We need 3,000 boxes a year to house the 400 V connections of a motor that is washed down (IP55). The floor rests on four frame bosses with M5 threads, ±27 mm along the motor and ±24 mm across from the box's centre, inside a gasket 80 mm square; six leads enter through an 11 x 32 mm window centred 30.5 mm toward the fan, and a 50 x 32 mm terminal board, 24 mm high with its studs, sits 6 mm the other way on two M4 screws 18 mm apart along the motor. The supply's M20 x 1.5 gland, 24 mm across its collar, faces the fan, its earth core needs an M4 screw, and an 80 mm square lid, on M4 screws ±28 mm along and ±45 mm across, must squeeze a 2 mm gasket to 1.6 mm and be earthed through the box.

Earth has to pass from lid to frame through the box, so it is metal: die-cast aluminium, with 3 mm walls and draft toward the floor.

- **Height.** Floor, 4 mm bosses and board with studs add up to 31 mm. The rim at 32 mm keeps the studs below the joint.
- **Bosses.** With the floor they give the board and earth screws 7 mm of thread; the floor alone would give 3 mm.
- **Cable entry.** A block thickens the wall to 5.8 mm, nearly four turns of thread, where 3 mm would hold two. Its face is milled, because draft would tilt it under the gland's seal. 
- **Lid joint.** Four ears put the lid screws outside the walls, so their holes don't open into the box. A stop 1.6 mm high round each hole sets the gasket's squeeze and touches the lid.
- **Fixing.** The four 5.5 mm holes lie inside the lower gasket's edge, so the screw heads stay dry.

The part in FreeCAD (millimetres):

```python
"""Terminal box."""

import math

import FreeCAD as App
import Part
from FreeCAD import Vector

RUBBER = 1.6
DRAFT = 1
BOX = 80
BOX_HIGH = 32
BOX_WALL = 3
BOX_CORNER = 7
BOX_SCREW = (27, 24)
LID_SCREW = (28, 45)
LID_EAR = 5
LID_STOP = 7
WINDOW, WINDOW_AT, GLAND_AT, GLAND_Z, GLAND_D = (11, 32), 30.5, 43, 19, 20  # lead window and M20 x 1.5 entry
BOARD_AT = -6
BOARD_Z = 7
STUD_PITCH = 18
EARTH = (BOARD_AT - STUD_PITCH / 2, -25)
GLAND_FACE = GLAND_AT - 0.5
BOARD_SCREWS = [(BOARD_AT + side * STUD_PITCH / 2, 0) for side in (-1, 1)]


def outline(corners, radius, z, inset=0):
    """A rounded rectangle at height z, moved in by inset."""
    u0, v0 = corners[0][0] + inset, corners[0][1] + inset
    u1, v1 = corners[2][0] - inset, corners[2][1] - inset
    r = radius - inset
    k = r * (1 - math.sqrt(0.5))
    curves = [
        Part.LineSegment(Vector(u0 + r, v0, z), Vector(u1 - r, v0, z)),
        Part.Arc(Vector(u1 - r, v0, z), Vector(u1 - k, v0 + k, z), Vector(u1, v0 + r, z)),
        Part.LineSegment(Vector(u1, v0 + r, z), Vector(u1, v1 - r, z)),
        Part.Arc(Vector(u1, v1 - r, z), Vector(u1 - k, v1 - k, z), Vector(u1 - r, v1, z)),
        Part.LineSegment(Vector(u1 - r, v1, z), Vector(u0 + r, v1, z)),
        Part.Arc(Vector(u0 + r, v1, z), Vector(u0 + k, v1 - k, z), Vector(u0, v1 - r, z)),
        Part.LineSegment(Vector(u0, v1 - r, z), Vector(u0, v0 + r, z)),
        Part.Arc(Vector(u0, v0 + r, z), Vector(u0 + k, v0 + k, z), Vector(u0 + r, v0, z)),
    ]
    return Part.Wire([c.toShape() for c in curves])


def drafted(corners, radius, height, z=0, taper=DRAFT, edge=0):
    """A rounded outline, drawn up with draft; edge rounds its far rim."""
    inset = abs(height) * math.tan(math.radians(taper))
    far = z + height
    body = Part.makeLoft([outline(corners, radius, z), outline(corners, radius, far, inset)], True, True)
    if edge:
        body = body.makeFillet(edge, [e for e in body.Edges if abs(e.CenterOfMass.z - far) < 1e-4])
    return body


def rectangle(u0, u1, v0, v1):
    return [(u0, v0), (u1, v0), (u1, v1), (u0, v1)]


def square(size):
    return rectangle(-size / 2, size / 2, -size / 2, size / 2)


def corners(u, v):
    return rectangle(-u, u, -v, v)


def lead_window(depth):
    return drafted(rectangle(WINDOW_AT - WINDOW[0] / 2, WINDOW_AT + WINDOW[0] / 2, -WINDOW[1] / 2, WINDOW[1] / 2), 4, depth, taper=-2)


def slot(x, y, r, z):
    """A slot along y, with 6 between its centres."""
    y0, y1 = y - 3, y + 3
    curves = [
        Part.LineSegment(Vector(x + r, y0, z), Vector(x + r, y1, z)),
        Part.Arc(Vector(x + r, y1, z), Vector(x, y1 + r, z), Vector(x - r, y1, z)),
        Part.LineSegment(Vector(x - r, y1, z), Vector(x - r, y0, z)),
        Part.Arc(Vector(x - r, y0, z), Vector(x, y0 - r, z), Vector(x + r, y0, z)),
    ]
    return Part.Wire([c.toShape() for c in curves])


def lid_ears(length):
    """The four ears, hanging from the rim."""
    r = LID_EAR - length * math.tan(math.radians(2))
    return [
        Part.makeLoft([slot(x, y, LID_EAR, BOX_HIGH), slot(x, y, r, BOX_HIGH - length)], True, True)
        for x, y in corners(LID_SCREW[0], LID_SCREW[1] - 3)
    ]


def box_casting(stock=0):
    box = drafted(square(BOX), BOX_CORNER, -BOX_HIGH, BOX_HIGH)
    gland = drafted(rectangle(0, GLAND_AT + stock, -15, 15), 2, -BOX_HIGH, BOX_HIGH)
    box = box.fuse(lid_ears(11) + [gland]).removeSplitter()
    box = box.cut(drafted(square(BOX - 2 * BOX_WALL), BOX_CORNER - BOX_WALL, -(BOX_HIGH - BOX_WALL), BOX_HIGH, 1.2, edge=1))
    bosses = [Part.makeCone(5.5, 5, BOARD_Z - BOX_WALL, Vector(x, y, BOX_WALL)) for x, y in BOARD_SCREWS + [EARTH]]
    stops = [Part.makeCone(LID_STOP / 2, LID_STOP / 2 - 0.1, RUBBER, Vector(x, y, BOX_HIGH)) for x, y in corners(*LID_SCREW)]
    box = box.fuse(bosses + stops).removeSplitter()
    return box.cut(lead_window(BOX_WALL + 1))


box = box_casting(stock=0.5)
box = box.cut(Part.makeBox(5, BOX, BOX_HIGH + 2, Vector(GLAND_FACE, -BOX / 2, -1)))
holes = [Part.makeCylinder(2.75, 2 * BOX_HIGH, Vector(x, y, -1)) for x, y in corners(*BOX_SCREW)]
holes += [Part.makeCylinder(2, 2 * BOX_HIGH, Vector(x, y, -1)) for x, y in BOARD_SCREWS + [EARTH] + corners(*LID_SCREW)]
holes.append(Part.makeCylinder(GLAND_D / 2, 10, Vector(GLAND_FACE - 10, 0, GLAND_Z), Vector(1, 0, 0)))

result = box.cut(holes).removeSplitter()
Part.show(result)
```
